- Lets water leave a small tank in a floor robot from the bottom, through the tank's lid. A pump either sucks at the lid or blows air into the tank.
- Datum: underside of the lid. A spigot 4.4 mm across, with a 2.3 mm bore, hangs 2.9 mm down from it.
- The tank's floor is 39.4 mm below the lid, with an area of about 28 cm².
- The nearest wall is 4 mm from the spigot's axis; a low rim under the lid comes to 3.1 mm.
- While water leaves, the pressure is higher in the tank than in the part, by well under 0.3 bar; warm water, some detergent and fine dirt.
- The tank is closed for good after assembly, so the part must stay on by itself.
- Each robot has two such tanks: 600,000 pieces a year.

Moulding the tube onto the lid would need a long thin core, so I use a separate length of soft extruded tube. It is 6 mm outside with a 4.2 mm bore, in TPE. The bore is 0.2 mm smaller than the spigot, so it grips without glue or a clip, and the 0.9 mm wall won't collapse under this pressure.

The length is 37 mm. Pushed up against the lid, it ends 2.4 mm above the floor. That gap lets water in from all sides, and it leaves about 2.4 × 28 / 10 = 7 mL in the tank. A longer tube would leave less, but a tube cut long or slightly askew could then seal itself against the floor.

Square cuts at both ends are the only work on it, and it fits either way up.

The part in build123d (millimetres):

```python
"""Dip tube. z = 0 is its lower end; its upper end, at z = DIP_L, meets the underside of the lid."""

import math
from build123d import *

DRAFT = 0.6
ORIGIN = [(0, 0)]
DIP_L = 37


def discs(points, d):
    with BuildSketch() as sketch:
        with Locations(*points):
            Circle(d / 2)
    return sketch.sketch


def drafted(sketch, z0, z1, angle=DRAFT):
    """The sketch drawn from z0 to z1, narrowing on the way."""
    way, solids = Vector(0, 0, math.copysign(1, z1 - z0)), []
    for face in sketch.faces():
        with BuildPart() as part:
            extrude(Pos(0, 0, z0) * face, abs(z1 - z0), dir=way)
            if angle:
                flanks = [f for f in part.faces() if f.bounding_box().size.Z > abs(z1 - z0) / 2]
                draft(flanks, Plane((0, 0, z0), z_dir=way), angle)
        solids += part.solids()
    return Part(solids)


def prism(sketch, z0, z1, mode=Mode.ADD, angle=DRAFT):
    add(drafted(sketch, z0, z1, angle), mode=mode)


def straight(sketch, z0, z1, mode=Mode.ADD):
    prism(sketch, z0, z1, mode, 0)


def nest(outer, inner, z0, z1):
    """A straight wall between two outlines, from z0 to z1."""
    straight(outer - inner, z0, z1)


outer = discs(ORIGIN, 6)
inner = discs(ORIGIN, 4.2)
thickness = DIP_L

with BuildPart() as part:
    nest(outer, inner, 0, thickness)

result = part.part
```
